House a small gel pump against the inside of a frame's side wall, so that it can be changed without cutting its tubes. The pump is 30 × 14 × 12 mm.

Datum: the wall's face is x = 0, x runs inward, y up, z forward. The wall has M3 clearance holes at y = ±4.5, z = 7.5. A flat cover with the same two holes closes the inner end at x = 30. The pump's long side lies along x, with its middle at y = 0, z = −3.5. From its back stand two 4 mm tube ports at x = 8 and 15, and a 3 mm lead at x = 23.

A power socket, 8.5 wide in x, 19 high and 16 deep, is glued to the front at x = 14, y = −7. It is plugged and unplugged by hand. Thirty are needed each year, for use in damp and spilled gel.

The pump must come out with its tubes attached, so the pocket runs the full length. The slot for tubes and lead, 8 mm wide, starts at x = 3 and is open to the cover's end. The pump then slides in complete, and the wall and cover hold it endwise.

I print the housing in PA12: a through pocket, a side slot and cheeks in one piece, with no tool to pay for. The body is 30 × 21 × 24 mm. Its pocket of 14.5 × 12.5 mm leaves 0.25 mm a side round the pump, and a 0.5 mm chamfer leads it in.

The pocket sits toward the back. That leaves 9.25 mm of nylon in front for M3 heat-set inserts at both ends, with about 2.5 mm round their holes. Two cheeks on the front, 8.7 mm apart, locate the power socket and give its glue more area against the push of plugging.

The model, in build123d:

```python
"""Pump housing. X runs inward from the left side plate. The pump slides in from the cover's end with its tubes and lead on. Two cheeks on the front take the power inlet."""

from build123d import *

INSERT_D = 4
INSERT_HOLE = 6
PUMP_BOX = (30, 21, 24)
PUMP_SIZE = (30, 14, 12)
PUMP_Z = -3.5
PUMP_SCREW = (4.5, 7.5)
PUMP_WINDOW = (8, 3)
PUMP_WEB, PUMP_BLEND = (3, 7), 4
INLET_X = 14
INLET_SIZE = (8.5, 19, 16)


def outline(corners, radius):
    """A polygon with round corners; a corner's third number is a radius of its own."""
    area = sum(a[0] * b[1] - b[0] * a[1] for a, b in zip(corners, corners[1:] + corners[:1]))
    with BuildSketch() as sketch:
        Polygon(*[c[:2] for c in corners[:: 1 if area > 0 else -1]], align=None)
        for x, y, *own in corners:
            if r := own[0] if own else radius:
                fillet(sketch.vertices().sort_by_distance((x, y, 0))[0], r)
    return sketch.sketch


BOTTOM = (Align.CENTER, Align.CENTER, Align.MIN)

length, height, depth = PUMP_BOX
with BuildPart() as housing:
    with Locations((length / 2, 0)):
        Box(length, height, depth)
    chamfer(housing.edges().filter_by(Axis.X).group_by(Axis.Y)[-1].sort_by(Axis.Z)[-1], 3)
    with BuildSketch():  # upright web at the inner end
        top, inner = height / 2, length - PUMP_WEB[0]
        add(outline([(length, 0), (length, top + PUMP_WEB[1]), (inner, top + PUMP_WEB[1]), (inner, top, PUMP_BLEND), (inner - PUMP_BLEND - 1, top), (inner - PUMP_BLEND - 1, 0)], 0))
    extrude(amount=-depth / 2)
    with Locations((length - 5, -height / 2 - 2, 0)):
        Box(10, 4, depth)
    with Locations((INLET_X, -4, depth / 2)), GridLocations(INLET_SIZE[0] + 1.8, 0, 2, 1):
        Box(1.6, 13, 6, align=BOTTOM)
    with Locations((length / 2, 0, PUMP_Z)):
        Box(length, PUMP_SIZE[1] + 0.5, PUMP_SIZE[2] + 0.5, mode=Mode.SUBTRACT)
    chamfer(housing.faces().sort_by(Axis.X)[-1].inner_wires()[0].edges(), 0.5)
    with Locations((PUMP_WINDOW[1] + length / 2, 0, -depth / 2)):
        Box(length, PUMP_WINDOW[0], depth / 2, mode=Mode.SUBTRACT)  # way for the tubes and the lead, open to the cover's end
    with Locations(*[(x, s * PUMP_SCREW[0], PUMP_SCREW[1]) for x in (0, length) for s in (-1, 1)]):
        Cylinder(INSERT_D / 2, 2 * INSERT_HOLE, rotation=(0, 90, 0), mode=Mode.SUBTRACT)

result = housing.part
```
